If the turning column of a 125 kg robot overruns its travel, this part takes the blow between a cast lug on the column and a steel dog, and is then thrown away. One sits on each side of the lug, its axis 270 mm from the column's axis, on a flat face about 33 mm wide with an M6 thread in the middle; the lug's draft tips that face, so that the part points 2° downward to the dog. The dog's face is upright and 25 mm high, from 12.5 mm below the part's axis to 12.5 mm above it where they meet, and must be met 97 mm from the lug, including a 5 mm rubber cap that will be made to fit the part's free end. It should stand the drive's peak of 14 kN m, absorb 3.6 kJ in a crash and spare the casting, in oil mist, and we need 1,800 a year.

The part has to be stiff up to 14 / 0.27 = 52 kN and then give way steadily. A plain tube that folds does both in one piece, and mild steel folds without cracking. It is turned from bar, so the floor is solid with the wall.

The cap takes 5 mm of the 97, which leaves 92 mm. A 5 mm floor with a 6.6 mm hole takes one M6 screw, so a fitter can change it with a key. The other 87 mm is wall, 32.5 mm outside and 28 mm inside. If it folds over 0.7 of that length at about 60 kN, it absorbs 61 mm x 60 kN = 3.7 kJ.

The wall's 214 mm² see 243 MPa at 52 kN, slightly above the steel's nominal yield of 235. The dog also leaves about 4 mm of the rim unbacked at the top and again at the bottom, and meets it 2° out of square. Samples must be crushed against a dog of that height and at that angle before the wall is settled.

The part in OpenSCAD (millimetres):

```openscad
// A1 crush sleeve.

$fn = 96;

LEAD_IN = 0.5;
CLEAR = 6.6;  // clearance hole for M6

// the sleeve's sizes
outside = 32.5;
bore = 28;
length = 92;
SLEEVE_FLOOR = 5;

// Half section of (radius, z), with the outer ends and the mouth of the bore chamfered.
module sleeve_section() {
    polygon([
        [CLEAR / 2, 0],
        [outside / 2 - LEAD_IN, 0],
        [outside / 2, LEAD_IN],
        [outside / 2, length - LEAD_IN],
        [outside / 2 - LEAD_IN, length],
        [bore / 2 + LEAD_IN, length],
        [bore / 2, length - LEAD_IN],
        [bore / 2, SLEEVE_FLOOR],
        [CLEAR / 2, SLEEVE_FLOOR]
    ]);
}

module crush_sleeve() {
    rotate_extrude() sleeve_section();
}

crush_sleeve();
```
